- A soft ear for the left side of a hotel robot's head. Children will pull at it, and staff take it off by hand to clean it.
- Datum: the middle of its seat on the head's top, which slopes down 6 degrees toward the back.
- Seat: a hook-and-loop pad, 30 mm front to back and 76 across.
- It has to hide a screw recess 12 mm across, centred 25 mm outboard.
- On the surface, a touchscreen begins 20 mm behind the datum and a speaker slit 34 mm ahead; both stay uncovered.
- The head's centreline is 47 mm inboard and must not be crossed. The head's side is 160 mm outboard.
- Height available: 500 mm.
- Quantity: 1,500 a year.

Foam gives way when it is pulled or bumped, so I mould the ear solid in foam that rises in a shut mould. It needs no skeleton and no sewing.

The foot is 88 mm wide and 36 thick. That covers the pad except for its corners, and hides the screw recess, whose far edge lies about 31 mm outboard. Its back stays 2 mm short of the touchscreen. Higher up the ear bows back and hangs over the edge of the glass, by about 15 mm at a height of 148.

From the foot it rises 345 mm, widens to 130 mm at a height of about 150, and leans outward to a rounded tip. The lean keeps it on its own side of the centreline, and its outermost point is about 133 mm outboard, inside the head's side.

The front is cupped by up to about 20 mm, so it reads as an ear from a distance. Behind the cup at least 18 mm of foam remains, so that it stands up by itself.

The part in CadQuery (millimetres):

```python
"""Left ear."""

import cadquery as cq

EAR_ROWS = [(0, 0, 0, 44, 18, 0), (40, 9, -5, 54, 22, 2), (90, 22, -11, 61, 22, 18), (148, 38, -14, 65, 21, 24), (206, 57, -8, 59, 20, 22),
            (260, 80, 5, 43, 19, 17), (302, 101, 19, 28, 17, 8), (328, 112, 28, 21, 15, 1), (340, 116, 32, 14, 11, 0), (345, 118, 33, 6, 5, 0)]

sections = []
for z, lean, bow, half, thick, hollow in EAR_ROWS:
    rim = [(0, 1), (0.72, 0.82), (1, 0.55), (0.95, 0.28)]
    front = [(bow + thick * u - hollow * sunk, half * v) for (u, v), sunk in zip(rim, (0, 0, 0.25, 0.85))]
    half_way = [(bow - thick * 0.92, half * 0.4), (bow - thick * 0.62, half * 0.8), *front]
    outline = [(bow - thick, 0), *half_way, (bow + thick - hollow, 0), *[(x, -y) for x, y in half_way[::-1]]]
    section = cq.Workplane("XY", origin=(0, lean, z)).spline(outline, periodic=True, makeWire=True)
    sections.append(section.val())

ear = cq.Solid.makeLoft(sections)

result = cq.Workplane(obj=ear)
```
